This beam carries the road wheels inside one rubber track of a 480 kg mower. x is from the track's middle, y runs rearward, z is up from the ground.

- Three wheels, 136 mm diameter and 60 wide, at y 262, 480 and 698, z 98. Each wheel with the pieces beside it fills 92 mm between the beam's walls and takes an M12 bolt from each side.
- A front fork slides in the same 92 mm from the front end. It carries a fourth wheel, at y 69 at its furthest.
- Two guide bars, 10 high and 6 thick, are welded inside the walls from y 213 to 433, tops at z 67.5.
- Two 10 mm cross plates at y 395 and 584, cut to the beam's outline, hold it from above.
- Nuts of a tension rod reach down to z 142. The track's inner face is at z 30.
- Load: 2,350 N on any one wheel.
- Mud and stones get in and must get out.
- 400 a year.

A channel open below holds each axle at both ends and lets mud fall out. I bend it from 4 mm S235, with 92 mm between the walls. It runs from z 55, 25 mm above the track, to z 140, just under the rod's nuts.

The wheels are taller than that, so they stand up through windows 124 × 64 in the back. At the back's underside a wheel is 113 mm long, which leaves over 5 mm at each end and 2 mm at each side. The first and last windows run out of the beam's ends.

A 44 × 54 hole in each wall, just ahead of the front cross plate, clears mud from behind the fork. This is the weakest section. The front wheel gives 2,350 × 320 mm = 752 N m there. Over 74 mm of depth that is 10.2 kN in the lower strips and guide bars, 208 mm², so 49 MPa, before local bending round the hole. The hole's corners are rounded by 8 mm and the windows' by 10.

CAD program (FreeCAD, mm):

```python
"""Track beam. A channel, open below; the rollers stand up through its back."""

import FreeCAD as App
import Part
from FreeCAD import Vector

CLEAR = {3: 3.4, 4: 4.5, 5: 5.5, 6: 6.6, 8: 9, 10: 11, 12: 13.5, 16: 17.5}  # ISO 273 clearance holes
CARCASS_T = 14
LUG_H = 16
WHEEL_R = 68
WHEEL_Z = WHEEL_R + CARCASS_T + LUG_H
ROLLER_Y = 262
ROLLER_PITCH = 218
ROLLERS = [ROLLER_Y + k * ROLLER_PITCH for k in range(3)]
RAIL_GAP, RAIL_T, RAIL_Y, RAIL_Z, WHEEL_WINDOW, MUD_HOLE = 92, 4, (213, 735), (55, 140), (124, 64, 10), (345, 389, 66, 120, 8)  # each opening's last size rounds its corners


def rounded_box(size, corner, axis, radius, above=0):
    """A box with its edges along axis rounded, those higher than above."""
    box = Part.makeBox(*size, corner)
    edges = [e for e in box.Edges
             if abs(e.tangentAt(e.FirstParameter).dot(axis)) > 0.99 and e.CenterOfMass.z > above]
    return box.makeFillet(radius, edges)


X, Y, Z = Vector(1, 0, 0), Vector(0, 1, 0), Vector(0, 0, 1)
(front, rear), (low, high), half = RAIL_Y, RAIL_Z, RAIL_GAP / 2 + RAIL_T
length, middle = rear - front, (low + high) / 2

# The bent channel
outside = rounded_box((2 * half, length, high - low), Vector(-half, front, low), Y, 2 * RAIL_T, middle)
inside = rounded_box((RAIL_GAP, length, high - RAIL_T - low), Vector(-RAIL_GAP / 2, front, low), Y, RAIL_T, middle)
beam = outside.cut(inside)

# Wheel windows in the back, axle holes through both sides
window_l, window_w, window_r = WHEEL_WINDOW
cutters = []
for y in ROLLERS:
    cutters.append(rounded_box((window_w, window_l, RAIL_T),
                               Vector(-window_w / 2, y - window_l / 2, high - RAIL_T), Z, window_r))
    cutters.append(Part.makeCylinder(CLEAR[12] / 2, 2 * half, Vector(-half, y, WHEEL_Z), X))

# Mud hole through both sides
y0, y1, z0, z1, mud_r = MUD_HOLE
cutters.append(rounded_box((2 * half, y1 - y0, z1 - z0), Vector(-half, y0, z0), X, mud_r))

result = beam.cut(cutters)
Part.show(result)
```
